In a robot's wrist, this sleeve carries the bearing and oil seal of a mitre gear's 25 mm shaft. Take the point where the gears' axes cross as zero and measure back along the shaft. The gear's teeth fill the space up to 40 mm, and its hub, 38 mm across, runs on to the bearing. A ball bearing, 25 × 62 × 17, starts at 50 mm; a 31 mm collar on the shaft follows it to 71 mm, and a 25 × 40 × 7 seal ends at 87 mm. The aluminium housing has a 75 mm bore from 41 to 81 mm, then a 95 mm recess up to 87 mm, where the flat face of a reducer closes it. Oil must not pass round the outside. The gear carries 32 N m at 3,400 rpm. One per robot, 1,000 a year.

The bearing must run true to the housing, so the sleeve is turned from C45 with the bearing seat and the 74.98 mm pilot cut in one chucking.

- It runs from 45 to 87 mm, 5 mm clear of the gear's teeth.
- A 94 mm flange, 6 mm thick, fills the depth of the recess. The reducer's face traps it, so it needs no screws.
- The 62 mm seat ends in a shoulder at 67 mm. A circlip groove in front of the bearing holds it the other way.
- Behind the shoulder the bore is 40 mm. It clears the shaft's collar and takes the seal.
- The O-ring groove round the outside lies at 73 to 77 mm, past the bearing, where the wall is thick. Over the bearing seat it would leave only 4 mm.

CAD program (FreeCAD, mm):

```python
"""Input cartridge."""

import FreeCAD as App
import Part
from FreeCAD import Vector

LEAD = 0.5  # lead-in chamfer
SEAT = 0.011  # interference of a bearing ring
A4_FACE = -372
CROSS_A5 = -285
BEVEL_BACK = 50
CARTRIDGE_D, CARTRIDGE_FLANGE, CARTRIDGE_T, CARTRIDGE_NOSE, CARTRIDGE_RING = 75, 94, 6, 45, 12
CARTRIDGE_SEAL_D = 40
BEARING_6305 = (25, 62, 17)
CIRCLIP_GROOVE, CIRCLIP_WIDE = 65, 2.15  # DIN 472 62 x 2


def ring(d, bore, z0, z1):
    outside = Part.makeCylinder(d / 2, z1 - z0, Vector(0, 0, z0))
    return outside.cut(Part.makeCylinder(bore / 2, z1 - z0, Vector(0, 0, z0)))


def ring_groove(d, middle):
    """Squeezes an O-ring of 3 mm cord by 23 % in a bore of d."""
    return ring(d + 1, d - 4.6, middle - 2, middle + 2)


_, seat, wide = BEARING_6305
top = CROSS_A5 - A4_FACE  # reaches to the A4 reducer's face
shoulder = BEVEL_BACK + wide
flange_z = top - CARTRIDGE_T

r_body = (CARTRIDGE_D - 0.02) / 2
r_flange = CARTRIDGE_FLANGE / 2
r_seat = (seat - SEAT) / 2
r_seal = CARTRIDGE_SEAL_D / 2

# The profile (radius, height), each outer corner chamfered
profile = [
    (r_seat + LEAD, CARTRIDGE_NOSE),
    (r_body - LEAD, CARTRIDGE_NOSE),
    (r_body, CARTRIDGE_NOSE + LEAD),
    (r_body, flange_z),
    (r_flange - LEAD, flange_z),
    (r_flange, flange_z + LEAD),
    (r_flange, top - LEAD),
    (r_flange - LEAD, top),
    (r_seal + LEAD, top),
    (r_seal, top - LEAD),
    (r_seal, shoulder + LEAD),
    (r_seal + LEAD, shoulder),
    (r_seat, shoulder),
    (r_seat, CARTRIDGE_NOSE + LEAD),
]
points = [Vector(r, 0, z) for r, z in profile]
face = Part.Face(Part.makePolygon(points + points[:1]))
sleeve = face.revolve(Vector(0, 0, 0), Vector(0, 0, 1), 360)

sleeve = sleeve.cut(ring(CIRCLIP_GROOVE, seat - 1, BEVEL_BACK - CIRCLIP_WIDE, BEVEL_BACK))
sleeve = sleeve.cut(ring_groove(CARTRIDGE_D, top - CARTRIDGE_RING))

result = sleeve
Part.show(result)
```
